- Job: keep gear oil away from the cables that rise through the turning axis of a robot's base.
- Datum: the face on which the base's reducer sits, heights upward.
- Below the datum the base has a 126 mm bore, 23 mm deep, that opens into the hollow base.
- A reducer with a 134 mm bore surrounds the tube. Above it, up to 185 mm, turns a gear hub with a 132 mm bore.
- A radial lip seal, 130 × 160 × 12 mm, sits in the column at 220 to 232 mm. The column's rim round the tube ends at 243 mm.
- The column turns ±185° at up to 86°/s; the tube stands still.
- Inside, seven loose cables, about 31 mm as a bundle, twist with the column and must not chafe.
- 1,500 a year.

The seal sets the outside at 130 mm, and that leaves 1 mm all round to the turning hub. I turn the part from S355 tube, so little metal is cut from the middle. Bare turned S355 is too soft for the seal lip, though, and its spiral marks can carry oil past. So I have the outside hard-chromed from 210 mm to the top, and plunge-ground to 130 mm, at Ra 0.2 to 0.8 µm, up to the cone at the top. With the polishing of that cone, this costs each tube three more operations.

The foot is 126.08 mm for 25 mm, a press fit in the 126 mm bore. It needs no screws and leaves no path for oil. The step to 130 mm lands on the datum face and sets the height, while the foot comes out 2 mm below the bore.

The bore is 116 mm. That leaves a 7 mm wall under the seal and 5 mm at the foot, and gives the cables far more room than their 31 mm bundle, so they can twist loosely. Both ends have 1 mm chamfers inside, which is enough for the cables, and the foot has one outside too. At the top such a chamfer would narrow the outside only to 128 mm, where a 130 mm seal needs about 124.5 mm, and the lip could catch and fold as it slides on. So the top has a cone outside, 8 mm long and down to 124 mm, with its chrome polished and its edges rounded. It begins 15 mm above the seal. The top stands at 255 mm, 12 mm above the column's rim, so that oil or water lying on the deck can't run in.

The model, in CadQuery:

```python
"""Guard tube. Heights count from the underside of the robot's base; the brief's datum face is at z = 185."""

import cadquery as cq

A1_FACE = 185
TUBE_D = 130
TUBE_SEAT = 126
TUBE_BORE = 116
TUBE_TOP = 440
TUBE_LEAD = (124, 8)  # the cone at the top: its small end and its length

start, edge = 160, 1
seat_r, r, bore_r = (TUBE_SEAT + 0.08) / 2, TUBE_D / 2, TUBE_BORE / 2

# A cone in place of the top's outer chamfer opens the lip of the seal as it slides on
small, length = TUBE_LEAD

# The outside is hard-chromed from z = 395 to the top, and plunge-ground to TUBE_D up to the cone, as the seal's track
GUARD_TUBE = [
    (seat_r - edge, start),
    (seat_r, start + edge),
    (seat_r, A1_FACE),
    (r, A1_FACE),
    (r, TUBE_TOP - length),
    (small / 2, TUBE_TOP),
    (bore_r + edge, TUBE_TOP),
    (bore_r, TUBE_TOP - edge),
    (bore_r, start + edge),
    (bore_r + edge, start),
]

result = cq.Workplane("XZ").polyline(GUARD_TUBE).close().revolve(360, (0, 0), (0, 1))
```
